This leg hangs under each end of a mobile robot and holds three sensors that guard its path. 20 a year.

Datum: the floor, on the centre plane, below the end of the keel; x points outward.
- Keel: tube 100 wide and 50 high, its middle at z = 230, ending at x = 0. The leg is welded to it.
- Deck above: underside at z = 514, welded.
- A closing plate below: top at z = 96, welded.
- Two obstacle sensors look outward at z = 278 and 368. Each is 44 high, 36 deep and 80 wide, and is held sideways by two M4 screws 25 apart, one above the other, at x = 10. They need views 60 wide, and 40 high at the upper one.
- A floor sensor, 45 × 30 × 30, looks down at z = 132. Its M4 screws are at x = −24.5 and 0.5.
- All sensor feet stand at y = 50.
- A bumper begins at x = 41 above z = 490.

Expect knocks and wet dust.

A channel does the whole job: its cheeks straddle the keel, and its web shields all three sensors. I cut it from 3 mm S235 and bend it twice. The inside is 100 mm wide, so the keel fits between the cheeks for welding, and the inner face of one cheek is exactly the seat at y = 50.

The leg is 80 mm deep, from x = −44 to 36. That leaves 5 mm to the bumper and covers the obstacle sensors, which reach x = 28. It runs from z = 96 to 514, between closing plate and deck.

Two windows in the web, 66 × 46 and 66 × 70 mm, give the sensors their view and leave 20 mm of steel on each side. Below the keel the web runs on down to z = 96, in front of the floor sensor, which takes up z = 117 to 147. A web that ended at z = 205 would leave an opening 100 wide and 109 high, and that sensor bare to knocks. The floor sensor goes in from the open back, under the keel. All six screw holes, 4.5 mm wide, are in one cheek, so all three sensors are screwed from the same side.

The part in CadQuery (millimetres):

```python
"""Sensor leg. Here x is counted from the robot's middle: the end of the keel, x = 0 in the brief, lies at x = 850."""

import cadquery as cq

PLATE = 3
BEND = 3
WHEEL_DECK = 514
KEEL_W = 100
LEG_X = 886
LEG_DEEP = 80
FOOT_Z = 93
LEG_WINDOWS = ((368, 66, 46), (270, 66, 70))  # height of the middle, width, height
FLOOR_SENSOR_X = 838
FLOOR_SENSOR_Z = 132
FLOOR_SENSOR_PITCH = 25
OBSTACLE_X, OBSTACLE_ZS = 866, (278, 368)
CLEAR = {3: 3.4, 4: 4.5, 5: 5.5, 6: 6.6, 8: 9, 10: 11}


def pair(pitch, middle=0):
    return middle - pitch / 2, middle + pitch / 2


LEG_W = KEEL_W + 2 * PLATE


def leg_sensor_holes():
    return [(x, FLOOR_SENSOR_Z) for x in pair(FLOOR_SENSOR_PITCH, FLOOR_SENSOR_X)] + [(OBSTACLE_X - 6, z) for middle in OBSTACLE_ZS for z in pair(FLOOR_SENSOR_PITCH, middle)]


back, low = LEG_X - LEG_DEEP, FOOT_Z + PLATE  # the web runs down to low, in front of the floor sensor too
height = WHEEL_DECK - low

inside = (
    cq.Workplane("XY", origin=(back, 0, low))
    .box(LEG_DEEP - PLATE, LEG_W - 2 * PLATE, height, centered=(False, True, False))
    .edges("|Z and >X")
    .fillet(BEND)
)
leg = (
    cq.Workplane("XY", origin=(back, 0, low))
    .box(LEG_DEEP, LEG_W, height, centered=(False, True, False))
    .edges("|Z and >X")
    .fillet(BEND + PLATE)
    .cut(inside)
)

for z, w, h in LEG_WINDOWS:
    window = (
        cq.Workplane("YZ", origin=(LEG_X - PLATE, 0, z))
        .rect(w, h)
        .extrude(PLATE)
        .edges("|X")
        .fillet(3)
    )
    leg = leg.cut(window)

holes = (
    cq.Workplane("XZ", origin=(0, LEG_W / 2, 0))
    .pushPoints(leg_sensor_holes())
    .circle(CLEAR[4] / 2)
    .extrude(PLATE)
)
leg = leg.cut(holes)

result = leg
```
